In a toggle latch on an outdoor carrying case, a hook swings on a lever about this pin, which passes up to 430 N from one to the other. The hook has two ears, 40 mm over their outer faces and 14.6 mm apart, with reamed 4.00 mm holes in glass-filled nylon; the lever's 14 mm wide spine lies between them with a 4.2 mm hole and must turn freely, while two fixed ribs, 42 mm apart, flank the latch when it is shut. Rain reaches it, and 12,000 are needed a year.

The pin must stay put in the hook and turn in the lever, so one plain diameter does both: 4.04 mm presses by 0.04 mm in the ears and leaves 0.16 mm of play in the spine. The press is light because glass-filled nylon bears little hoop strain.

Stainless steel 304 stands the wet. Under 430 N, spread over the 14.6 mm between the ears, the bending moment is 430 x 14.6 / 8 = 785 N mm, which gives about 120 MPa; shear is 17 MPa.

I cut it 40 mm long, flush with the hook. Should it ever loosen, the ribs stop it after a millimetre or so while the latch is shut, so I give it no head or clip. It is cropped from wire, and 0.5 mm chamfers at both ends lead it into the reamed holes.

The part in FreeCAD (millimetres):

```python
"""Link pin."""

import FreeCAD as App
import Part
from FreeCAD import Vector

PIN_D = 4
PIN_CHAMFER = 0.5
SNUG = 0.04
LATCH_W = 40
LINK_PIN_L = LATCH_W

d = PIN_D + SNUG
length = LINK_PIN_L

pin = Part.makeCylinder(d / 2, length, Vector(0, 0, 0), Vector(0, 0, 1))
rims = [e for e in pin.Edges if isinstance(e.Curve, Part.Circle)]
result = pin.makeChamfer(PIN_CHAMFER, rims)

Part.show(result)
```
